Cells grow on the floor of this tray, the open body of a disposable 600 mL culture flask; they are viewed from below, and the flask also stands on its heel, with volumes readable to 500 mL and room to write. With heights from the standing plane, a polystyrene cover closes it from 0.5 to 190 mm, 115.7 mm wide up to 132 mm and then drawn in at 30° a side, with a weld ridge 1 mm wide and 0.8 mm high 2 mm inside its edge, while a polystyrene neck of 29 mm bore, canted 10° toward the cover, has its level foot at 190.3 mm, centred 16.5 mm from the cover joint, with a groove of 31 mm mean diameter, 0.98 mm wide and 0.6 mm deep. It stacks inside a cover rim 1.4 mm high and 2.5 mm inside that outline, where a cross rib 30 mm long and 1 mm high at 172.5 mm keeps its foot from sliding toward the neck, bears 0.1 bar and gamma rays, must pour out cleanly, and 1,000,000 are needed a year.

Cells must be seen and both neighbours welded on, so the tray is clear medical polystyrene, injection moulded with its core leaving through the open side. Walls and floor are 1.5 mm, and the side walls have 1.5° of draft. Slides at the neck end and on both long walls shape the throat, the collar and the volume lines with their figures, which would catch in a straight pull. As moulded, polystyrene repels water and most cells don't hold to it, so a contractor plasma treats the growth face, to a water contact angle of 40 to 70°, before the cover is welded on, and no lot is released without it.

- **Cover joint:** a 1.5 mm flange widens the seam, and a groove 0.3 mm deep takes three quarters of the ridge's melt; the rest spreads into the seam.
- **Neck joint:** a plinth and collar bring a level face to 190.3 mm. A 0.9 mm tongue centres the neck with 0.04 mm a side.
- **Pouring:** a 35° ramp and a 45° funnel lead to the throat.
- **Standing:** the drafted heel would lean about 3.5°, so two rails reach down to the standing plane.
- **Stacking:** a rib 1.5 mm high clears the 1.4 mm rim and keeps the floor off the shelf. Gaps let air through.
- **Reading:** lines 0.2 mm deep mark both long walls every 25 mL from 50 mL. On bare lines a volume would have to be counted up from the lowest, through 19 of them to 500 mL, so figures 3.5 mm high and as deep as the lines stand at the floor end of every 100 mL line. They are drawn for each wall in turn, as a mirrored set would read backward. Each shoulder has a raised writing patch, which the mould frosts to Ra 3.2 (VDI 3400 no. 30), as smooth polystyrene takes writing badly.

The model, in CadQuery:

```python
"""Tray, standing on z = 0. y runs from the top of the cover's rim toward the floor; the cover joint is at y = 2.9."""

from math import cos, pi, radians, sin, tan
import cadquery as cq

WIDTH, DEPTH, BODY_H = 115.7, 49.5, 190
HEEL_Z = 0.5  # the flask stands on its two rails alone
SHOULDER_Z, SHOULDER_ANGLE = 132, 30
HEEL_R, CORNER_R = 7.5, 5
WALL = 1.5
RIM_H = 1.4
RIB_DRAFT = 10
SEAM_Y = RIM_H + WALL
FLANGE, FLANGE_T = 1.5, 1.8
WELD_INSET = 2  # under the rim and over the tray's wall
GROOVE_W, GROOVE_FLOOR, GROOVE_D = 1.2, 1, 0.3
FOOT_H, FOOT_W, FOOT_INSET = 1.5, 1.2, 1.2  # stacking rib round the floor
FOOT_GAPS = [(-27, 4.5, 31, 8), (27, 4.5, 31, 8), (0, 144.5, WIDTH, 19), (0, 168.5, 18, 8)]  # x, z, width, height
FLOOR_Y = DEPTH - FOOT_H  # the floor's inside is the growth face, plasma treated before the cover is welded on
DRAFT, SHOULDER_DRAFT, NECK_WALL_DRAFT = 1.5, 9, 5
RAMP_Z, RAMP_ANGLE = 170.5, 35
EDGE_R = 0.5
PLINTH_W, PLINTH_Y, PLINTH_R = 48, 18.5, 3.5  # step that carries the front half of the neck
COLLAR_Z, COLLAR_D, COLLAR_DRAFT = BODY_H + 0.3, 32.8, 0.5  # the neck is welded on here, clear of the cover's edge
TONGUE_D = 31
TONGUE_W = 0.9
TONGUE_TOP = 0.6
TONGUE_H = 0.6
DIRECTOR_W, DIRECTOR_TIP, DIRECTOR_H = 0.35, 0.05, 0.3  # on the tongue, drawn unmelted: it fills the play
THROAT_L, FUNNEL_L = 3.8, 2.6  # below the collar's throat a 45 degree funnel meets the ramp
RAIL_X, RAIL_W, RAIL_END, RAIL_DRAFT = 46.5, 2.2, 47, 0.6  # two rails under the heel stand the flask plumb
PATCH_FROM, PATCH_L, PATCH_W, PATCH_H = 5, 49.5, 32.5, 0.2  # writing patches, drawn smooth; the mould frosts them, Ra 3.2, VDI 3400 no. 30
TICK_ML, TICK_FIRST, TICK_LAST, TICK_WORK = 25, 50, 500, 200  # mL
TICK_FROM, TICK_SHORT, TICK_LONG, TICK_WORK_L, TICK_W, TICK_D = 3, 14, 20, 32, 0.6, 0.2
FIGURE_ML, FIGURE_H, FIGURE_W, FIGURE_LINE = 100, 3.5, 2, 0.5  # figures at the floor ends of the lines, as deep as these
FIGURE_GAP, FIGURE_PITCH = 1, 2.8
BARS = {"a": (0, 1), "b": (1, 0.5), "c": (1, -0.5), "d": (0, -1), "e": (-1, -0.5), "f": (-1, 0.5), "g": (0, 0)}  # right, up
DIGITS = {"0": "abcdef", "1": "bc", "2": "abdeg", "3": "abcdg", "4": "bcfg", "5": "acdfg"}  # the bars of each
MOUTH_Y = 15
MOUTH_Z = 215
NECK_TILT = 10
NECK_D = 32
BORE = NECK_D - 2 * WALL


def slope(degrees):
    return tan(radians(degrees))


def wall_plane(x, z, facing, draft):
    """Outer face of the wall behind the flange's edge at x, z; its -y runs toward the floor."""
    a, d = radians(facing), radians(draft)
    out = cq.Vector(cos(a), 0, sin(a))
    return cq.Plane(
        cq.Vector(x, SEAM_Y, z) - out * FLANGE,
        (-sin(a), 0, cos(a)),
        out * cos(d) + cq.Vector(0, sin(d), 0),
    )


SEAM = cq.Plane((0, SEAM_Y, 0), (1, 0, 0), (0, -1, 0))
SIDE = wall_plane(WIDTH / 2, 0, 0, DRAFT)
SHOULDER = wall_plane(WIDTH / 2, SHOULDER_Z, SHOULDER_ANGLE, SHOULDER_DRAFT)
HEEL = wall_plane(0, HEEL_Z, -90, DRAFT)
NECK_WALL = wall_plane(0, BODY_H, 90, NECK_WALL_DRAFT)
FLOOR = cq.Plane((0, FLOOR_Y, 0), (1, 0, 0), (0, 1, 0))
RAMP = cq.Plane((0, FLOOR_Y, RAMP_Z), (1, 0, 0), (0, 1, slope(RAMP_ANGLE)))
COLLAR_Y = MOUTH_Y + (MOUTH_Z - COLLAR_Z) * slope(NECK_TILT)


def outline(inset=0):
    """The flange's outline, drawn in by inset."""
    side = WIDTH / 2 - inset
    shoulder = SHOULDER_Z - inset * slope(SHOULDER_ANGLE / 2)
    top = side - (BODY_H - inset - shoulder) * slope(SHOULDER_ANGLE)
    right = [(side, HEEL_Z + inset), (side, shoulder), (top, BODY_H - inset)]
    points = right + [(-x, z) for x, z in reversed(right)]
    return (
        cq.Sketch()
        .polygon(points + points[:1])
        .vertices("not <Y")
        .fillet(CORNER_R - inset)
        .reset()
        .vertices("<Y")
        .fillet(HEEL_R - inset)
        .reset()
    )


def groove():
    """A groove that follows the outline and narrows toward its floor."""
    outer, inner = [
        cq.Workplane(SEAM)
        .placeSketch(
            outline(WELD_INSET + way * GROOVE_W / 2),
            outline(WELD_INSET + way * GROOVE_FLOOR / 2).moved(cq.Location((0, 0, -GROOVE_D))),
        )
        .loft(ruled=True)
        for way in (-1, 1)
    ]
    return outer.cut(inner)


def ring(z, diameter, root, tip, height):
    """A round rib about the collar's axis, which narrows from root to tip."""
    r = diameter / 2
    return (
        cq.Workplane("XZ", origin=(0, COLLAR_Y, z))
        .polyline([(r - root / 2, 0), (r + root / 2, 0), (r + tip / 2, height), (r - tip / 2, height)])
        .close()
        .revolve(360, (0, 0, 0), (0, 1, 0))
    )


def beyond(plane, inset=0):
    """All that lies outside a plane which is drawn in by inset."""
    return cq.Workplane(plane).workplane(offset=-inset).rect(4 * BODY_H, 4 * BODY_H).extrude(BODY_H)


def block(inset=0):
    """All that lies inside the planes of the tray's walls, with sharp edges."""
    body = cq.Workplane(SEAM).center(0, BODY_H / 2).rect(WIDTH, BODY_H).extrude(-DEPTH)
    for plane in (SIDE, SHOULDER):
        outside = beyond(plane, inset)
        body = body.cut(outside).cut(outside.mirror("YZ"))
    for plane in (HEEL, NECK_WALL, RAMP, FLOOR):
        body = body.cut(beyond(plane, inset))
    return body


def is_corner(edge):
    """Whether the edge runs down a corner between two walls."""
    return abs(edge.tangentAt().y) > 0.9 and edge.Length() > DEPTH / 2


def hull(inset=0):
    """The tray as a solid with round edges: its outside at 0, its inside at WALL."""
    return (
        block(inset)
        .edges()
        .filter(lambda e: is_corner(e) and e.Center().z < HEEL_R)
        .fillet(HEEL_R - FLANGE - inset)
        .edges()
        .filter(lambda e: is_corner(e) and e.Center().z > SHOULDER_Z / 2)
        .fillet(CORNER_R - FLANGE - inset)
        .faces()
        .filter(lambda f: f.normalAt().y > 0.5)  # floor and ramp
        .edges()
        .fillet(EDGE_R)
    )


def stacking_rib():
    """The rib round the floor, between its gaps for air."""
    _, (heel_x, _, heel_w, _), (_, side_z, _, side_h), (_, _, top_w, _) = FOOT_GAPS
    depth = FLOOR_Y - SEAM_Y
    inset = FLANGE + depth * slope(DRAFT) + FOOT_INSET
    shoulder_inset = FLANGE + depth * slope(SHOULDER_DRAFT) + FOOT_INSET
    a = radians(SHOULDER_ANGLE)

    def shoulder_x(z):
        return WIDTH / 2 - (z - SHOULDER_Z) * tan(a) - shoulder_inset / cos(a)

    # corners of the centre line
    side, heel, top = WIDTH / 2 - inset, HEEL_Z + inset, RAMP_Z - FOOT_INSET
    shoulder = SHOULDER_Z + (shoulder_x(SHOULDER_Z) - side) / tan(a)
    top_x = shoulder_x(top)
    heel_r = HEEL_R - FLANGE - FOOT_INSET
    low = FOOT_W * tan(a / 2)  # from a corner to the ends of its arc
    high = FOOT_W * tan(pi / 4 - a / 2)
    gap_low, gap_high = side_z - side_h / 2, side_z + side_h / 2

    floor = cq.Workplane("XZ", origin=(0, FLOOR_Y, 0))
    middle = (
        floor.center(0, heel)
        .slot2D(2 * heel_x - heel_w + FOOT_W, FOOT_W)
        .extrude(-FOOT_H, taper=RIB_DRAFT)
    )
    lower = (
        cq.Workplane("XZ", origin=(0, FLOOR_Y, 0))
        .moveTo(heel_x + heel_w / 2, heel)
        .lineTo(side - heel_r, heel)
        .tangentArcPoint((side, heel + heel_r), relative=False)
        .lineTo(side, shoulder - low)
        .tangentArcPoint((side - low * sin(a), shoulder + low * cos(a)), relative=False)
        .lineTo(shoulder_x(gap_low), gap_low)
        .offset2D(FOOT_W / 2)
        .extrude(-FOOT_H, taper=RIB_DRAFT)
    )
    upper = (
        cq.Workplane("XZ", origin=(0, FLOOR_Y, 0))
        .moveTo(top_w / 2, top)
        .lineTo(top_x - high, top)
        .tangentArcPoint((top_x + high * sin(a), top - high * cos(a)), relative=False)
        .lineTo(shoulder_x(gap_high), gap_high)
        .offset2D(FOOT_W / 2)
        .extrude(-FOOT_H, taper=RIB_DRAFT)
    )
    return middle.union(lower).union(lower.mirror("YZ")).union(upper).union(upper.mirror("YZ"))


def level(ml):
    """Height of so many millilitres in the standing flask, from its inside section."""
    depth = FLOOR_Y - WALL - SEAM_Y
    inset = FLANGE + WALL + depth / 2 * slope(DRAFT)
    corners = (2 - pi / 2) * (HEEL_R - FLANGE - WALL) ** 2
    return HEEL_Z + inset + (1000 * ml / depth + corners) / (WIDTH - 2 * inset)


def figures(way):
    """The figures on SIDE: 1 to be read there, -1 reversed, to be read once mirrored to the other wall."""
    across, upright = [], []
    for ml in range(FIGURE_ML, TICK_LAST + 1, FIGURE_ML):
        line_end = TICK_FROM + (TICK_WORK_L if ml == TICK_WORK else TICK_LONG)
        middle = line_end + FIGURE_GAP + FIGURE_PITCH + FIGURE_W / 2
        for place, digit in enumerate(str(ml), -1):
            for right, up in [BARS[bar] for bar in DIGITS[digit]]:
                x = level(ml) + up * (FIGURE_H - FIGURE_LINE) / 2
                y = -middle - way * (place * FIGURE_PITCH + right * (FIGURE_W - FIGURE_LINE) / 2)
                (upright if right else across).append((x, y))
    bars = (
        cq.Sketch()
        .push(across)
        .rect(FIGURE_LINE, FIGURE_W)
        .push(upright)
        .rect((FIGURE_H + FIGURE_LINE) / 2, FIGURE_LINE)
        .clean()
    )
    return cq.Workplane(SIDE).placeSketch(bars).extrude(-TICK_D)


def tray_room():
    """The inside of the tray, of its plinth and of the funnel."""
    height = BODY_H - FLANGE - WALL - RAMP_Z
    hollow = (  # cores out the plinth
        cq.Workplane(SEAM)
        .center(0, RAMP_Z + height / 2)
        .placeSketch(cq.Sketch().rect(PLINTH_W - 2 * WALL, height).vertices().fillet(WALL / 2).reset())
        .extrude(SEAM_Y + WALL - PLINTH_Y, taper=DRAFT)
    )
    funnel = (
        cq.Workplane("XY", origin=(0, COLLAR_Y, COLLAR_Z - THROAT_L - FUNNEL_L))
        .circle(BORE / 2 - THROAT_L * slope(COLLAR_DRAFT) + FUNNEL_L)
        .extrude(FUNNEL_L, taper=45)
    )
    return hull(WALL).union(hollow).union(funnel)


def collar():
    """The neck's seat with its tongue; it flares round the funnel."""
    return (
        cq.Workplane("XZ", origin=(0, COLLAR_Y, COLLAR_Z))
        .polyline([
            (0, 0),
            (COLLAR_D / 2, 0),
            (COLLAR_D / 2 + THROAT_L * slope(COLLAR_DRAFT), -THROAT_L),
            (COLLAR_D / 2 + WALL, -THROAT_L - WALL),
            (0, -THROAT_L - WALL),
        ])
        .close()
        .revolve(360, (0, 0, 0), (0, 1, 0))
        .union(ring(COLLAR_Z, TONGUE_D, TONGUE_W, TONGUE_TOP, TONGUE_H))
        .union(ring(COLLAR_Z + TONGUE_H, TONGUE_D, DIRECTOR_W, DIRECTOR_TIP, DIRECTOR_H))
        .cut(beyond(SEAM))
    )


def throat():
    return (
        cq.Workplane("XY", origin=(0, COLLAR_Y, COLLAR_Z))
        .circle(BORE / 2)
        .extrude(-THROAT_L, taper=COLLAR_DRAFT)
    )


# flange
flange = cq.Workplane(SEAM).placeSketch(outline()).extrude(-FLANGE_T)

# plinth
plinth = (
    cq.Workplane(SEAM)
    .center(0, (RAMP_Z + BODY_H) / 2)
    .rect(PLINTH_W, BODY_H - RAMP_Z)
    .extrude(SEAM_Y - PLINTH_Y)
    .edges("|Y")
    .fillet(PLINTH_R)
)
sink_w = PLINTH_Y - WALL - SEAM_Y - FLANGE_T
sink = (  # sunk to an even wall on both sides of the collar
    cq.Workplane("XY", origin=(0, SEAM_Y + FLANGE_T + sink_w / 2, BODY_H))
    .rect(PLINTH_W - 2 * PLINTH_R, sink_w)
    .extrude(-FLANGE, taper=RIB_DRAFT)
)

# heel rails
rail_l = RAIL_END - SEAM_Y
rail_tip = RAIL_W - 2 * rail_l * slope(RAIL_DRAFT)
rail = (
    cq.Workplane("XY", origin=(RAIL_X, SEAM_Y, 0))
    .polyline([(-RAIL_W / 2, 0), (RAIL_W / 2, 0), (rail_tip / 2, rail_l), (-rail_tip / 2, rail_l)])
    .close()
    .extrude(HEEL_Z + FLANGE + WALL)
)

tray = (
    hull()
    .union(flange)
    .union(plinth)
    .cut(sink)
    .union(collar())
    .union(rail)
    .union(rail.mirror("YZ"))
    .union(stacking_rib())
    .cut(tray_room())
    .cut(throat())
    .cut(groove())
)

# writing patch and graduations, on both sides
patch = (
    cq.Workplane(SHOULDER)
    .center(PATCH_FROM + PATCH_L / 2, -FLANGE_T / 2 - PATCH_W / 2)
    .rect(PATCH_L, PATCH_W)
    .extrude(PATCH_H)
)
ticks = cq.Workplane(SIDE)
for ml in range(TICK_FIRST, TICK_LAST + 1, TICK_ML):
    length = TICK_WORK_L if ml == TICK_WORK else TICK_SHORT if ml % (2 * TICK_ML) else TICK_LONG
    ticks = ticks.moveTo(level(ml), -TICK_FROM - length / 2).rect(TICK_W, length)
ticks = ticks.extrude(-TICK_D)

result = (
    tray.union(patch)
    .union(patch.mirror("YZ"))
    .cut(ticks)
    .cut(ticks.mirror("YZ"))
    .cut(figures(1))
    .cut(figures(-1).mirror("YZ"))
)
```
